Design the front end of a robot arm that moves above a laboratory deck at hand height. It closes a folded cover of 1.5 mm aluminium sheet, 40 wide and 95 high outside, whose folds are R3, and becomes one piece with it without a visible joint. The cover is folded at all four long edges. Its right side is open between two lips 16 wide; a separate sheet, screwed to the beam, fills that gap and ends 1 behind the cover's front edge. The arm's beam ends 1 behind the cover's front edge, so nothing has to enter the nose. From that edge it may reach 14 forward before it would overhang the robot's base. People will bump into it while they load labware. The arm cantilevers from the rear, so every gram here counts. 300 a year.

The end should be round where hands meet it, in two directions at once: R9 at top and bottom, and R3 along the left and right sides to continue the cover's folds. Folded sheet would need seams at those corners, and a pressing tool doesn't pay at this number. So it is milled from a block of 5052, the cover's own alloy, which welds well, then welded on, ground flush and powder coated.

It is 10 deep. From behind it is hollowed 6 deep over 34 x 87, which takes out 17.7 cm³, or about 47 g. The front stays 4 thick; the thinnest place, at the R9 corners, is 1.9. The hollow leaves a rim 3 to 4 wide, closer to the sheet's 1.5 than a solid block, so the weld heats both sides more evenly. The right side has the same R3 as the left, round the front as well, although a flat sheet fills most of the arm's side there. The cover's lips are folded R3 too, so with square edges the nose's corners would stand 1.2 proud of it at the seam, and a hand could meet a sharp edge at the front.

The part in CadQuery (millimetres):

```python
"""Arm nose. The front looks to -y and the left side to -x; the cover's front edge lies at y = -266, and z = 0 is at its mid height."""

import cadquery as cq

SHEET = 1.5
BEND_R = 1.5
ARM_LEFT = -15
ARM_RIGHT = 25
ARM_H = 95
ARM_END = -276
NOSE_L = 10
NOSE_R = 9

seam = ARM_END + NOSE_L
mid_x = (ARM_LEFT + ARM_RIGHT) / 2

nose = (
    cq.Workplane("XY", origin=(mid_x, (ARM_END + seam) / 2, 0))
    .box(ARM_RIGHT - ARM_LEFT, NOSE_L, ARM_H)
    .edges("|X and <Y")
    .fillet(NOSE_R)
    .faces("<X or >X")
    .edges("not >Y")
    .fillet(BEND_R + SHEET)  # left and right, like the cover's folds
)

hollow = (
    cq.Workplane("XZ", origin=(mid_x, seam, 0))
    .rect(ARM_RIGHT - ARM_LEFT - 6, ARM_H - 8)
    .extrude(NOSE_L - 4)
    .edges("|Y")
    .fillet(4.2)
)

result = nose.cut(hollow)
```
